Behind the gas nozzle of a robot's welding torch the bare metal neck catches spatter and can touch the work. It needs a cover.
- Neck: 16 across, straight for 86 back from its end.
- At the neck's end sits the tip holder's collar, 14 across and 3 long. The nozzle's bush, 20 across, follows it.
- The cover must stay put without glue or screws of its own, and come off when the tip holder is unscrewed, since the welder replaces it.
- It should cover at least 55 of the neck.
- The torch enters narrow seams, so nothing here may be more than 22 across.
- It insulates, and lies next to the hot nozzle.
- 3,000 a year go out with new robots.

PTFE insulates, stands the heat behind a nozzle better than most plastics, and spatter hardly sticks to it. A plain round part in this material is turned and parted from rod.

The sleeve covers 63 of the straight neck. Its bore is 16.2, which slides on by hand, and its outside is 20, in line with the bush. That leaves a wall of 1.9.

What holds it is a lip at the front. There the bore narrows to 14.5, so the sleeve passes the 14 collar but not the neck's end. The lip is 2.8 long where the collar is 3. The bush therefore tightens on the metal collar and not on soft plastic, and the sleeve keeps 0.2 of play. With the tip holder off, it slides forward.

The model, in build123d:

```python
"""Nozzle sleeve."""

import math
from typing import NamedTuple
from build123d import *

CENTRE = [(0, 0)]
POINT, JIG_POINT = 140, 118  # carbide and steel drills
LEAD = 0.5  # lead-in chamfers


class Flat(NamedTuple):
    """A faced area: u and v are its limits on the floor's plane."""
    floor: Plane
    u: tuple
    v: tuple
    high: float
    name: str


class Pocket(NamedTuple):
    """A recess whose corners have the radius r: u and v are its limits on the floor's plane."""
    floor: Plane
    u: tuple
    v: tuple
    r: float
    high: float
    name: str


class Seat(NamedTuple):
    """A round recess or bore, from its floor up; one that fits has a lead-in."""
    floor: Plane
    d: float
    high: float
    name: str
    fit: bool = False
    spots: list = CENTRE
    boss: float = 0  # a spigot of this diameter is left standing


def half_section(profile, plane):
    with BuildSketch(Plane(plane.origin, plane.x_dir, -plane.y_dir)) as sketch:
        with BuildLine():
            Polyline([(d / 2, z) for d, z, *_ in profile], close=True)
        make_face()
        for d, z, r in (corner for corner in profile if len(corner) == 3):
            fillet(sketch.vertices().sort_by_distance((d / 2, z, 0))[0], r)
    return sketch.sketch


def turned(profile, plane=Plane.XY, mode=Mode.ADD):
    """Revolves the corners (diameter, height, and an edge radius if any) about the plane's normal."""
    return revolve(half_section(profile, plane), Axis(plane.origin, plane.z_dir), mode=mode)


def cutter(cut):
    """The room that one feature takes out, about its own origin."""
    if isinstance(cut, Seat):
        mouth = [(cut.d, cut.high - LEAD), (cut.d + 2 * LEAD, cut.high)] if cut.fit and not cut.boss else [(cut.d, cut.high)]
        return turned([(cut.boss, 0), (cut.d, 0), *mouth, (cut.boss, cut.high)], mode=Mode.PRIVATE)
    tip = cut.drill / 2 / math.tan(math.radians((JIG_POINT if cut.kind == "pin" else POINT) / 2))
    end = [(0, -cut.depth)] if cut.through else [(0, -cut.drilled - tip)] if cut.kind == "drill" else [(cut.drill, -cut.depth), *[(cut.drill, -cut.drilled)] * (cut.kind != "pin"), (0, -cut.drilled - tip)]
    return turned([(0, cut.above), (cut.d, cut.above), (cut.d, -cut.depth), *end], mode=Mode.PRIVATE)


def machine(cuts):
    """Takes faces, seats and holes out of the part that is being built."""
    for cut in cuts:
        if isinstance(cut, Flat):
            with Locations(cut.floor * Pos(cut.u[0], cut.v[0])):
                Box(cut.u[1] - cut.u[0], cut.v[1] - cut.v[0], cut.high, align=Align.MIN, mode=Mode.SUBTRACT)
        elif isinstance(cut, Pocket):
            extrude(oblong(*cut.u, *cut.v, cut.r, cut.floor), cut.high, mode=Mode.SUBTRACT)
        else:
            tool = cutter(cut)
            with Locations(*[cut[0] * Pos(u, v) for u, v in cut.spots]):
                add(tool, mode=Mode.SUBTRACT)


def oblong(u0, u1, v0, v1, r, plane=Plane.XY):
    with BuildSketch(plane) as sketch:
        with Locations(((u0 + u1) / 2, (v0 + v1) / 2)):
            if u1 - u0 == 2 * r:
                SlotOverall(v1 - v0, 2 * r, rotation=90)
            else:
                RectangleRounded(u1 - u0, v1 - v0, r)
    return sketch.sketch


NECK_D = 16
NOZZLE_D = 20
SLEEVE_LONG = 63
HOLDER_COLLAR = (14, 3)
SLEEVE_LIP = HOLDER_COLLAR[1] - 0.2  # lies between the end of the neck and the nozzle's bush
NOZZLE_SLEEVE = [(NECK_D + 1, -SLEEVE_LONG), (NOZZLE_D - 1, -SLEEVE_LONG), (NOZZLE_D, LEAD - SLEEVE_LONG), (NOZZLE_D, SLEEVE_LIP), (HOLDER_COLLAR[0] + 0.5, SLEEVE_LIP), (HOLDER_COLLAR[0] + 0.5, 0), (NECK_D + 0.2, 0), (NECK_D + 0.2, LEAD - SLEEVE_LONG)]
profile = NOZZLE_SLEEVE
cuts = ()

with BuildPart() as piece:
    turned(profile)
    machine(cuts)

result = piece.part
```
